- This part carries a rear-looking camera over a delivery robot's cargo opening.
- Datum: top face of the sheet it stands on, at the rear one of two screws.
- From below come two M4 × 8 screws through that 2 mm sheet, on the robot's centre line, 14 mm apart.
- Camera: axis level, 23 mm up, on the centre line. Its head is 20 mm across; its M16 × 1 neck is 42 long, with a flat 7 mm above the axis. A nut of 19 mm across flats, 3 thick, clamps it from the front, and the cable needs room behind the nut.
- A foam strip on the sheet ends 6 mm behind the rear screw; the holder closes up to it.
- A foam collar, 4 mm thick, wraps round the holder and seals it to the hood, so hollows or sharp edges outside would leak.
- Load: a 22 g camera and tugs on its cable. Rain and sun.
- 1,000 a year.

The shape is the same all along the camera's axis, so it can be a slice of extrusion: 6063, sawn 26 mm long, then drilled, tapped and painted black.

The section is an arch. A 12.5 mm radius round the camera runs by straight flanks into a foot 30 mm wide, with 2 mm corners. Foam can lie on that without a gap. The radius also gives the nut a full seat, since its corners reach only 11 mm from the axis.

The bore is 16.2 mm with a flat on top, so the camera can't turn. At 26 mm the holder leaves 16 of the neck's 42 mm for nut and cable.

The two M4 threads are blind, 8 mm deep. The bore's lowest point lies 14.9 mm above the foot, so about 5 mm of metal stays between the drill points and the bore, and no water gets through. Each screw grips over 6 mm.

CAD program (CadQuery, mm):

```python
"""Camera holder, drawn where it sits in the robot: x right, y forward, z up. The brief's datum lies at (0, 124, 648)."""

import math
import cadquery as cq

SIDES = (-1, 1)
NECK_D = 16
NECK_FLAT = 7
HOOD_CAMERA_Z = 671
SHEET = 2
LID_FRAME_Z = 646


def sin(degrees):
    return math.sin(math.radians(degrees))


def cos(degrees):
    return math.cos(math.radians(degrees))


def polar(r, angle, about=(0, 0)):
    return about[0] + r * cos(angle), about[1] + r * sin(angle)


HOLDER_SCREWS = [(0, y) for y in (124, 138)]
HOLDER_Y = (HOLDER_SCREWS[0][1] - 6, HOLDER_SCREWS[1][1] + 6)


def neck_hole(start, end, z):
    """For a threaded neck, whose flat lies upward."""
    plane = cq.Workplane("XZ", origin=(0, end, z))
    flat = plane.center(0, NECK_FLAT + 2.2).rect(NECK_D, 4).extrude(end - start)
    return (
        plane.circle((NECK_D + 0.2) / 2)
        .extrude(end - start)
        .cut(flat)
        .edges("|Y")
        .edges(">Z")
        .fillet(3)
    )


def belt(plane, *circles):
    """The outline of a band laid round circles (x, y, r), listed anticlockwise."""
    pairs = list(zip(circles, circles[1:] + circles[:1]))
    normals = [
        math.degrees(math.atan2(b[1] - a[1], b[0] - a[0]) - math.acos((a[2] - b[2]) / math.dist(a[:2], b[:2])))
        for a, b in pairs
    ]
    outline = plane.moveTo(*polar(circles[0][2], normals[-1], circles[0]))
    for (a, b), before, normal in zip(pairs, normals[-1:] + normals, normals):
        middle = before + (normal - before) % 360 / 2
        outline = outline.threePointArc(polar(a[2], middle, a), polar(a[2], normal, a))
        outline = outline.lineTo(*polar(b[2], normal, b))
    return outline.close()


def blind(d, core, points, mouth, depth):
    """Tapped blind holes, which end in the tap drill's point."""
    plane = cq.Workplane("XY", origin=(0, 0, mouth)).pushPoints(points)
    thread = plane.circle(d / 2).extrude(depth)
    drill = plane.circle(core / 2).extrude(depth + d / 2)
    return thread.union(drill)


def holder_arch(plane, corner=2):
    foot = LID_FRAME_Z + SHEET + 2
    return belt(plane, (0, HOOD_CAMERA_Z, 12.5), *[(s * (15 - corner), foot, corner) for s in SIDES])


top = LID_FRAME_Z + SHEET
result = (
    holder_arch(cq.Workplane("XZ", origin=(0, HOLDER_Y[1], 0)))
    .extrude(HOLDER_Y[1] - HOLDER_Y[0])
    .cut(neck_hole(100, 160, HOOD_CAMERA_Z))
    .cut(blind(4, 3.3, HOLDER_SCREWS, top, 8))
)
```
